Our wings slide onto the fuselage and need a catch on top that one hand can open. It is to work like a door hinge: one leaf on the fuselage, one on the wing, and a 4 mm ball lock pin, 48 mm long in the grip, through both. Design the leaf. There are two catches on each aircraft, so 800 leaves a year; one shape for both sides of the joint would be welcome.

Datum: the joint line between wing and fuselage, with the pin's axis directly above it. The catch sits in an opening in the skins, 27 mm wide across that line and 50 mm long. In it stands a nylon pad on each side, 47 mm long and reaching from 0.4 to 12 mm from that line. The pads' tops are level with each other and about 1.5 mm above the skin, so the pin slides in over the skin.

The worst load is the whole aircraft hanging from one wing, 150 N straight across the joint. It is opened and closed every flying day, outdoors.

One shape serves both sides if the knuckles are offset. Each leaf has two, 11.7 and 11.4 mm long, placed so that a second leaf turned half round fills the gaps with 0.6 mm between faces. Their tips are chamfered by 1 mm to lead the wing in.

I mill it from aluminium flat bar and drill both knuckles in line. The bore is 4.2 mm for the 4 mm pin, in a knuckle 7 mm square with a rounded top, which leaves 1.4 mm of wall, but 0.9 mm beneath, where the knuckle is relieved. Strength is no issue: 150 N over about 53 mm² beside the bore is 2.8 MPa. The plate behind the knuckles bears more, as the pin pulls 2.5 mm above its middle: 375 N mm on a section 23.1 x 2 mm is 24 MPa, or 28 MPa with the pull itself, and 6061-T6 yields at about 240. What counts is that the pin slides in by hand. So the wing's leaf is bedded in resin with the pin through both leaves, which lines up their bores.

The leaf is 48 mm long, reaches 12 mm from the pin's axis and is 2 mm thick. Two 3.4 mm holes, 30 mm apart, take tapping screws into the pad. Between the knuckles the plate is cut back to clear the other leaf's tips by 1.7 mm.

Each knuckle reaches 3.1 mm over the other side's pad. With no gap beneath, its tip could butt on the pad's edge and stop the wing. So I mill 0.5 mm off the knuckles' undersides, from the joint line to the tips.

The model, in FreeCAD:

```python
"""Latch leaf. The pin's axis lies over y; the second leaf is the same piece turned round."""

import FreeCAD as App
import Part
from FreeCAD import Vector

LATCH_LENGTH = 48
LATCH_W = 13
LATCH_T = 2
KNUCKLE = 7
LEAF_W, KNUCKLE_R, KNUCKLE_GAP, KNUCKLE_BORE, LEAF_HOLE = LATCH_W - 1, 3, 0.6, 4.2, 3.4
LATCH_SCREWS = [(8.5, y) for y in (-15, 15)]
KNUCKLE_RELIEF = 0.5  # under the knuckles' tips, which pass over the other side's pad


def leaf_plan(height):
    """Two knuckles with lead-ins, which pass between the other leaf's."""
    pitch, edge, tip, gap = LATCH_LENGTH / 4, KNUCKLE / 2 + 1.7, -KNUCKLE / 2, KNUCKLE_GAP / 2
    plan = Part.makeBox(LEAF_W - edge, LATCH_LENGTH, height, Vector(edge, -LATCH_LENGTH / 2, 0))
    for start, end in ((-2 * pitch, -pitch - gap), (gap, pitch - gap)):
        plan = plan.fuse(Part.makeBox(edge - tip, end - start, height, Vector(tip, start, 0)))
    plan = plan.removeSplitter()

    def upright(shape, x):
        return [e for e in shape.Edges
                if e.BoundBox.ZLength > height - 0.01 and abs(e.CenterOfMass.x - x) < 0.01]

    inner = [e for e in upright(plan, edge) if abs(e.CenterOfMass.y) < LATCH_LENGTH / 2 - 1]
    plan = plan.makeFillet(1.6, inner)
    return plan.makeChamfer(1, upright(plan, tip))


# Knuckle bar, rounded along the top
part = Part.makeBox(KNUCKLE, LATCH_LENGTH, KNUCKLE, Vector(-KNUCKLE / 2, -LATCH_LENGTH / 2, 0))
top = [e for e in part.Edges
       if e.BoundBox.YLength > LATCH_LENGTH - 0.01 and e.CenterOfMass.z > KNUCKLE - 0.01]
part = part.makeFillet(KNUCKLE_R, top)

part = part.fuse(Part.makeBox(LEAF_W, LATCH_LENGTH, LATCH_T, Vector(0, -LATCH_LENGTH / 2, 0)))
part = part.cut(Part.makeBox(KNUCKLE, LATCH_LENGTH + 2, 2 * KNUCKLE_RELIEF,
                             Vector(-KNUCKLE, -LATCH_LENGTH / 2 - 1, -KNUCKLE_RELIEF)))
part = part.removeSplitter()
part = part.common(leaf_plan(KNUCKLE + 1))

for x, y in LATCH_SCREWS:
    part = part.cut(Part.makeCylinder(LEAF_HOLE / 2, LATCH_T + 2, Vector(x, y, -1)))
part = part.cut(Part.makeCylinder(KNUCKLE_BORE / 2, 60, Vector(0, -30, KNUCKLE / 2), Vector(0, 1, 0)))

result = part.removeSplitter()
Part.show(result)
```
